Two travelling arms hold this beam up, and a case hangs from it. Measure x from the middle between the arms, y from the centre line and z from the underside. It runs from x -378 to 406.

- Rails at z 38: four, 15 wide and 391 long, at y ±21, centred at x -182 and 210; ten M3 each at 40 pitch. The +21 pair sets the line.
- Ball screw at z 19. Its nut carriers are 44 wide, from z 6 to 31, with 8.6 mm necks going up.
- End housings: M5 at y ±34, z 6 and 32; 4 mm dowels at y ±27.5, z 5.
- Case hangers below: M5 at x -216, -200, 279 and 295, y 0.
- M8 x 1 switches: from below at (321, 18), from the rear at x 55, z 19.
- M6 stops from below: (±325, -18), (±43, -14).

Each arm: 530 N up, and up to 450 N along x at z 302, both at y 30. Rain. 12 a year.

The nut carriers need a channel wider than its mouth, 784 mm long. That is awkward to mill, so the section is extruded in 6061, sawn and finished on the mill.

The section is 80 wide, with a 5 mm floor and 5 mm ledges under the rails. A 24 mm slot lets the necks through. Each corner has a solid boss for the M5 end threads. Lips rise to z 45 beside the rails and shield them.

An extruded face isn't true enough for rails, so the seats are skimmed in one set-up with a 2 mm shoulder at the rear. The rear rails lie against it.

With an arm at x -365 and the hanger near -208, the moment is 530 x 0.157 + 450 x 0.285 = 211 N m. At about 250,000 mm⁴ that is 23 MPa. The arms pull 30 mm behind the centre line, which also twists the slotted section: 530 x 0.030 = 16 N m. At a torsion constant of about 20,000 mm⁴ that is 10 MPa of shear, and 0.3 degrees between arm and hanger.

Rain gets in through the slot, so six 7 mm holes drain the channel. They don't reach the gutters between rails and lips, which are 9 mm wide and 7 deep in front, 5 at the rear. The end housings are as high as the lips and close them, and the gaps at the rails' ends are 1 mm or less. Water that stood there could freeze against the rail blocks, which start at z 42. So the lips have notches 8 mm long, down to the gutter's floor: in front at both ends, to z 38, and at the rear only at x 406, to z 40.

At x -378 the rear lip stays whole. With the arms apart, the left arm's knuckle stands 1 mm behind it, and water let into that gap could freeze the arm to the beam. The designer of that end housing is asked to carry the gutter on through the top of housing and cover, from y 28.5 to 37.5, down to z 40 and over their full 29 mm. Each gutter then runs out at whichever end is lower. Without that groove, water still stands in the rear gutter when the end at x -378 is the lower one.

The model, in build123d:

```python
"""Beam."""

import math
from functools import cache
from build123d import *

def grid(a, b, u=0, v=0):
    """Four points, a and b to each side of (u, v)."""
    return [(u + i * a, v + k * b) for i, k in ((1, 1), (-1, 1), (-1, -1), (1, -1))]


ARM_X = 365
CASE_X = 54
SLIDE_TRAVEL = 240
SLIDE_OVERRUN = 1
PITCH = {2.5: 0.45, 3: 0.5, 4: 0.7, 5: 0.8, 6: 1, 8: 1.25, 12: 1.5, 16: 1.5, 22: 1}
CLEAR = {2.5: 2.9, 3: 3.4, 4: 4.5, 5: 5.5, 6: 6.6}
DRILL_POINT = 140
DOWEL_D = 4
BARREL_D = 8
MGN15 = dict(width=15, height=10, length=391, pitch=40, holes=10, block=(32, 42, 16), screws=(12.5, 10), thread=4, gap=4)
DRAIN_D = 7
BEAM_ENDS, BEAM_HALF, BEAM_H, BEAM_FLOOR, BEAM_SEAT, BEAM_LIP, BEAM_SLOT = (-378, 406), 40, 45, 5, 38, 2.5, 12
BEAM_RAILS = (-21, 21)
SCREW_Z = 19
RAIL_DATUM, DATUM_H = BEAM_RAILS[1] + MGN15["width"] / 2, 2  # the shoulder that the rear rails lie against
BEAM_MIDDLE, RAIL_GAP = sum(BEAM_ENDS) / 2, 1
RAIL_PLACES = [(BEAM_MIDDLE + side * (MGN15["length"] + RAIL_GAP) / 2, y) for y in BEAM_RAILS for side in (-1, 1)]  # a pair for each carriage; no block crosses the gap
BEAM_END_SCREWS, BEAM_DOWELS, DOWEL_SUNK = grid(34, 13), [(-27.5, -14), (27.5, -14)], 6
BEAM_DRAINS = [(-238, 0), (345, 0)] + [(x, y) for x in (BEAM_ENDS[0] + 5, BEAM_ENDS[1] - 5) for y in (-20, 20)]
NOTCH_L = 8
LIP_NOTCHES = [(BEAM_ENDS[0], -1, BEAM_SEAT), (BEAM_ENDS[1] - NOTCH_L, -1, BEAM_SEAT), (BEAM_ENDS[1] - NOTCH_L, 1, BEAM_SEAT + DATUM_H)]  # start, side and floor; none at the rear of the -x end, where an arm stands close
NUT_X = -70
NUT_HANGER_T = 26
NUT_FLANGE = 8
NUT_OUT, NUT_IN = ARM_X + NUT_X + NUT_HANGER_T, ARM_X + NUT_X - SLIDE_TRAVEL  # where the nut hanger's faces stand at the ends of the stroke
NUT_HALF, OUTER_SWITCH, STOP_SCREW = 22, (NUT_OUT, 18), (6, 12)
BEAM_STOPS = [(side * x, y) for side in (1, -1) for x, y in ((NUT_OUT + SLIDE_OVERRUN + STOP_SCREW[0] / 2, -18), (NUT_IN - NUT_FLANGE - SLIDE_OVERRUN - STOP_SCREW[0] / 2, -14))]
CASE_HALF = 229
BEZEL = 12
HANGER_SCREW_X = {-1: (-35, -19), 1: (-10, 6)}
HANGER_X = CASE_HALF + BEZEL / 2
WAYS = {"+X": (1, 0, 0), "-X": (-1, 0, 0), "+Y": (0, 1, 0), "-Y": (0, -1, 0), "+Z": (0, 0, 1), "-Z": (0, 0, -1)}
CUT = Mode.SUBTRACT


def frame(origin, z="+Z", x="+X"):
    return Location(Plane(origin, x_dir=WAYS[x], z_dir=WAYS[z]))


def spots(way, level, points=((0, 0),)):
    """Places on the face that looks toward way; points are (y, z), (x, z) or (x, y)."""
    lay = {"X": lambda u, v: (level, u, v), "Y": lambda u, v: (u, level, v), "Z": lambda u, v: (u, v, level)}[way[1]]
    return [frame(lay(u, v), way, "+Y" if way[1] == "X" else "+X") for u, v in points]


def moved(points, u, v):
    return [(a + u, b + v) for a, b in points]


def outline(corners):
    """A sketch through corners (u, v); a third number rounds the corner or, if negative, chamfers it."""
    points, breaks = [Vector(*c[:2]) for c in corners], []
    for k, corner in enumerate(corners):
        p, size = points[k], corner[2] if len(corner) > 2 else 0
        a, b = (points[k - 1] - p).normalized(), (points[(k + 1) % len(points)] - p).normalized()
        half = math.radians(a.get_angle(b)) / 2
        reach = size / math.tan(half) if size > 0 else -size
        crown = p + (a + b).normalized() * (size / math.sin(half) - size) if size > 0 else None
        breaks.append((p + a * reach, crown, p + b * reach))
    edges = []
    for (start, crown, end), (following, _, _) in zip(breaks, breaks[1:] + breaks[:1]):
        if crown is not None:
            edges.append(Edge.make_three_point_arc(start, crown, end))
        elif (end - start).length > 1e-6:
            edges.append(Edge.make_line(start, end))
        if (following - end).length > 1e-6:
            edges.append(Edge.make_line(end, following))
    return Face(Wire(edges))


def slab(sketch, axis, start, end, mode=Mode.ADD):
    """Extrudes a sketch along an axis; it is drawn in (y, z), (x, z) or (x, y)."""
    plane = {"X": Plane.YZ.offset(start), "Y": Plane.XZ.offset(-start), "Z": Plane.XY.offset(start)}[axis]
    extrude(plane * sketch, end - start, dir=WAYS["+" + axis], mode=mode)


def sunk(places, wall):
    """Cuts a round hole whose wall runs through (radius, depth) at each place."""
    ends = [(0, 0), *wall] + ([(0, wall[-1][1])] if wall[-1][0] else [])
    tool = Solid.revolve(Plane.XZ * outline([(r, -depth) for r, depth in ends]), 360, Axis.Z)
    add([tool.moved(place) for place in places], mode=CUT)


def drilled(places, d, depth):
    sunk(places, [(d / 2, 0), (d / 2, depth)])


def tapped(places, d, depth):
    """A blind thread; the core drill goes three pitches further."""
    core, end = (d - PITCH[d]) / 2, depth + 3 * PITCH[d]
    sunk(places, [(d / 2, 0), (d / 2, depth), (core, depth), (core, end), (0, end + core / math.tan(math.radians(DRILL_POINT / 2)))])


def countersunk(places, d, depth):
    """For ISO 10642 heads, 2.24 d across."""
    sunk(places, [(1.12 * d, 0), (CLEAR[d] / 2, 1.12 * d - CLEAR[d] / 2), (CLEAR[d] / 2, depth)])


def rail_holes(rail):
    return [rail["pitch"] * (k - (rail["holes"] - 1) / 2) for k in range(rail["holes"])]


def beam_section(stock=0):
    """Two ledges for the rails over a channel for the screw, with a boss in each corner."""
    top, ledge, inner = BEAM_SEAT + stock, BEAM_SEAT - BEAM_FLOOR, BEAM_HALF - BEAM_LIP
    lip, channel = [(BEAM_HALF, 0, 1), (BEAM_HALF, BEAM_H, 0.5), (inner, BEAM_H, 0.5)], [(BEAM_SLOT, top), (BEAM_SLOT, ledge), (28, ledge), (28, 26), (36, 26), (36, 12), (24, 12), (24, BEAM_FLOOR)]
    datum = [(inner, BEAM_SEAT + DATUM_H), (RAIL_DATUM - stock, BEAM_SEAT + DATUM_H), (RAIL_DATUM - stock, top)]
    return outline([*lip, *datum, *channel, *((-c[0], *c[1:]) for c in reversed([*lip, (inner, top), *channel]))])


def beam_rail_screws():
    return [(x + s, y) for x, y in RAIL_PLACES for s in rail_holes(MGN15)]


def beam_foot_screws():
    return [(CASE_X + side * HANGER_X + x, 0) for side in (-1, 1) for x in HANGER_SCREW_X[side]]


def beam_switches():
    """The mouth of each end switch's thread, in the floor and in the rear wall, and how far the switch stands in: about 1 from the passing nut hanger."""
    return [(*spots("-Z", 0, [OUTER_SWITCH]), BEAM_FLOOR - 0.2), (*spots("+Y", BEAM_HALF, [(NUT_IN, SCREW_Z)]), BEAM_HALF - NUT_HALF - 1)]


@cache
def make_beam():
    with BuildPart() as beam:
        slab(beam_section(), "X", *BEAM_ENDS)
        drilled(spots("+Z", BEAM_SEAT, beam_rail_screws()), 3, BEAM_FLOOR)
        countersunk(spots("+Z", BEAM_FLOOR, beam_foot_screws()), 5, BEAM_FLOOR)
        drilled([mouth for mouth, _ in beam_switches()], BARREL_D, BEAM_FLOOR)
        drilled(spots("-Z", 0, BEAM_STOPS), STOP_SCREW[0], BEAM_FLOOR)
        drilled(spots("-Z", 0, BEAM_DRAINS), DRAIN_D, BEAM_FLOOR)
        for x, side, floor in LIP_NOTCHES:  # they drain the gutters between rails and lips
            near, far = side * (BEAM_HALF - BEAM_LIP - 1), side * (BEAM_HALF + 1)
            slab(outline([(near, floor), (far, floor), (far, BEAM_H + 1), (near, BEAM_H + 1)]), "X", x, x + NOTCH_L, CUT)
        for way, end in zip(("-X", "+X"), BEAM_ENDS):
            tapped(spots(way, end, moved(BEAM_END_SCREWS, 0, SCREW_Z)), 5, 15)
            drilled(spots(way, end, moved(BEAM_DOWELS, 0, SCREW_Z)), DOWEL_D, DOWEL_SUNK + 1)
    return beam.part


result = make_beam()
```
